Hollow shaft of a robot wrist's motor; cables pass through it inside a slowly turning tube. Datum: the gear end, z = 0, along the axis.

- Gear's cam: 17 mm bore, pressed on, driven by a flat 0.7 mm deep, z 0–7.5.
- Ball bearings 17 × 26 × 5 at z 11–16 and 37–42; inner rings 19.9 mm outside. Each needs a shoulder on the motor's side.
- The front bearing's fixed seat, 32 mm outside, ends at z = 16.
- Magnet rotor: 26 mm bore, 14 long, glued on from z = 18.
- Brake hub: 17.05 mm bore with the same flat, z 43.5–52.7; encoder ring, 17.05 mm bore, up to z = 56. Both slide on.
- The tube is 12.7 mm outside; its bush, 14 mm outside and 8 long, sits flush in the far end.
- 1500 rpm, peak torque 1.2 N m.
- 90 a year.

Torque hardly matters: in the 17/13.5 mm section, 1200 × 8.5/4940 = 2 MPa, somewhat more at the flats. The thin wall and the fits decide. I turn the shaft from tempered 42CrMo4, which holds its shape with 0.8 mm left between brake flat and bush, and grind the journals.

It is 56 mm long. The 13.5 mm bore clears the tube by 0.4 mm all round and opens to 13.98 for a pressed bush. Both journals are 17.01 mm, a light press for the bearings.

The shoulders are 19 mm, so they touch only the inner rings. From the front one the shaft grows to a 29 mm collar, but only after 0.7 mm, so the collar runs clear of the fixed bearing seat. The collar's other face, at z = 18, stops the rotor. The drum under it is 25.97 mm, which leaves room for glue.

Two flats on the same side drive cam and brake hub. They are milled after turning, and no keyway cuts into the thin wall.

The model, in OpenSCAD:

```openscad
// Small motor shaft.

$fn = 96;
eps = 0.01;

LEAD_IN = 0.5;
SLIP = 0.03;  // comes off a spigot that locates
PRESS = 0.02;  // a bearing seat or dowel hole is so much tight
GUIDE_BUSH_L = 8;

cross = [30, 55, 10];
plate_t = 4;
inner_t = 2.7;
gear_w = 7.5;
cup_reach = 21.3;
flange_t = 4.5;
ball = [17, 26, 5];
in_seal = [19, 24, 2.5];
shaft_bore = 13.5;
flat = 0.7;
guide_bush = [12, 14];
stack = 14;
winding = 4;
rotor_bore = 26;
rotor_gap = 2;
brake_h = 10;
post_h = 6;
ring_t = 1.7;

// stations along the axis that follow from the bought parts' sizes
z_cross = plate_t + cross[2];  // behind the crossed roller bearing
z_cup = z_cross + inner_t;  // the flexspline's boss
z_gear = z_cup + cup_reach;  // the circular spline's seat
z_plate = z_gear + gear_w;  // the motor plate
z_flange = z_plate + flange_t;  // the motor housing's flange
z_front = z_flange - 1 + ball[2];  // behind the front motor bearing
z_stack = z_front + rotor_gap;
z_rear = z_stack + stack + winding + 1;  // the rear motor bearing
z_brake = z_rear + ball[2] + 1.5;
z_board = z_brake + brake_h + post_h;
z_rings = z_board - 1.5;  // the encoder rings' faces
z_shaft = z_rings - ring_t - 0.3;

// Radius and z of a point given as (diameter, z) or (diameter, z, chamfer).
function station(p) = [p[0] / 2, p[1]];

// The point at a distance from one point towards another.
function towards(from, to, distance) = from + (to - from) / norm(to - from) * distance;

// Radius and z along a turned face given as (diameter, z) or (diameter, z, chamfer).
function lathe_line(points) = [
    for (k = [0 : len(points) - 1])
        let (
            n = len(points),
            p = points[k],
            point = station(p),
            before = station(points[(k + n - 1) % n]),
            after = station(points[(k + 1) % n])
        )
        each len(p) == 2 ? [point] : [towards(point, before, p[2]), towards(point, after, p[2])]
];

module turned(points) {
    rotate_extrude() polygon(lathe_line(points));
}

// A box between two values of each of x, y and z.
module block(x, y, z) {
    translate([x[0], y[0], z[0]])
        cube([x[1] - x[0], y[1] - y[0], z[1] - z[0]]);
}

// z = 0 is its end in the wave generator.
front = z_front - z_gear;
rotor = z_stack - z_gear;
rear = z_rear - z_gear;
end = z_shaft - z_gear;

d = ball[0] + PRESS / 2;
step = in_seal[0];
drum = rotor_bore - SLIP;
seat = guide_bush[1] - PRESS;

motor_shaft_section = [
    [d, 0, LEAD_IN], [d, front],
    [step, front], [step, front + 0.7],
    [rotor_bore + 3, front + 0.7], [rotor_bore + 3, rotor],
    [drum, rotor], [drum, rotor + stack, LEAD_IN],
    [step, rotor + stack], [step, rear],
    [d, rear], [d, end, 0.3],
    [seat, end, 0.3], [seat, end - GUIDE_BUSH_L],
    [shaft_bore, end - GUIDE_BUSH_L], [shaft_bore, 0, 0.3]
];

// From and to along the shaft: under the wave generator, and under the brake's hub.
shaft_flats = [[-eps, gear_w], [z_brake - z_gear, end + eps]];

difference() {
    turned(motor_shaft_section);
    for (span = shaft_flats)
        block([ball[0] / 2 - flat, ball[0]], [-ball[0], ball[0]], span);
}
```
